- One of two parallel upright plates that form a rigid corner leg on a small walking robot.
- Datum: hip axis for distance outward, floor for height, mm.
- Hangs on a flat horizontal arm, 2.8 to 3.2 thick, underside at height 45. The arm has a slot for this plate from 48 out to its end at 53.5. The joint may be glued.
- The second plate stands 6 away, face to face, on M3 threaded spacers 4.7 across flats.
- The foot meets the floor about 75 out.
- The pair carries 1.6 N upward and about 1 N of sideways scrub at the foot.
- Stay within 90 outward and 75 high.
- Classroom floors and carpet; 2,400 a year.

A cross-lap lets two flat pieces lock at right angles without brackets. This plate's slot opens towards the hip and runs from 41 to 48 mm, where it meets the end of the arm's slot. It is 3.4 mm high, so the thickest arm enters with 0.2 mm to spare and glue takes up the rest. Nothing has to spring, which matters in a brittle sheet. Two round reliefs soften the slot's inner corners.

The plate is 3 mm cast acrylic, laser cut, which makes a bent leg outline as easy as a straight one. It rises over the arm, reaches outward and drops to a narrow foot between 72.8 and 77.5 mm.

Four 3.2 mm holes take the spacers: one above the joint, one at the knee and two down the shin. Tied there, the plates resist scrub together. Where the leg bridges outward, the pair is 11.7 mm deep and its middle is 52 mm above the floor. Scrub along the leg adds to the upward load there: (1.6 × 18 + 1 × 52) / (6 × 11.7² / 6) = 0.6 MPa. Scrub across the plates twists each of them instead, at (1 × 52 / 2) / (0.28 × 11.7 × 3²) = 0.9 MPa. Cast acrylic breaks at about 70 MPa, so knocks govern its width rather than walking.

The model, in CadQuery:

```python
"""Leg plate, drawn lying flat: x is the distance outward from the hip axis, y the height above the floor, z the thickness."""

import cadquery as cq

SHEET, SHEET_PLAY = 3, 0.4  # gauged on receipt, 2.8 to 3.2; a slot for the sheet is wider by the play
M3_HOLE = 3.2
RELIEF_R, RELIEF_INSET = 0.8, 0.4  # in the corners of loaded slots
BELLY_Z = 30
DECK_Z = BELLY_Z + SHEET
RINGS = 4
ARM_Z = DECK_Z + RINGS * SHEET
ARM_TOP = ARM_Z + SHEET
LAP = 48  # where the slots of arm and leg plates meet; black epoxy fills their play, so that no jaw is sprung
JAW_TIP, JAW_Z = 41, ARM_Z - SHEET_PLAY
LEG_JAW = [(50, 40.6), (JAW_TIP, 41.6), (JAW_TIP, JAW_Z), (LAP, JAW_Z), (LAP, ARM_TOP)]
LEG_OUTLINE = [(41.5, ARM_TOP), (44.8, 57), (57.3, 58), (59.3, 63.8), (66.3, 60.5), (79.6, 35), (77.5, 0), (72.8, 0), (64.6, 42), (57, 46.3)]
LEG_HOLES = [(48.3, 53.5), (64, 57), (75.2, 32.3), (74.8, 5.3)]
EDGE_ROUND = 0.6


def lap_reliefs(middle, way):
    """Centres of the two reliefs at the end of a lap's slot, which opens that way along x."""
    return [(LAP + way * RELIEF_INSET, middle + s * ((SHEET + SHEET_PLAY) / 2 - RELIEF_INSET)) for s in (-1, 1)]


reliefs = cq.Workplane("XY").pushPoints(lap_reliefs((JAW_Z + ARM_TOP) / 2, -1)).circle(RELIEF_R).extrude(SHEET)
holes = cq.Workplane("XY").pushPoints(LEG_HOLES).circle(M3_HOLE / 2).extrude(SHEET)

plate = (
    cq.Workplane("XY")
    .polyline(LEG_OUTLINE + LEG_JAW)
    .close()
    .extrude(SHEET)
    .edges("|Z")
    .filter(lambda e: abs(e.Center().x - LAP) > 0.01)
    .fillet(EDGE_ROUND)
    .cut(reliefs)
    .cut(holes)
)

result = plate
```
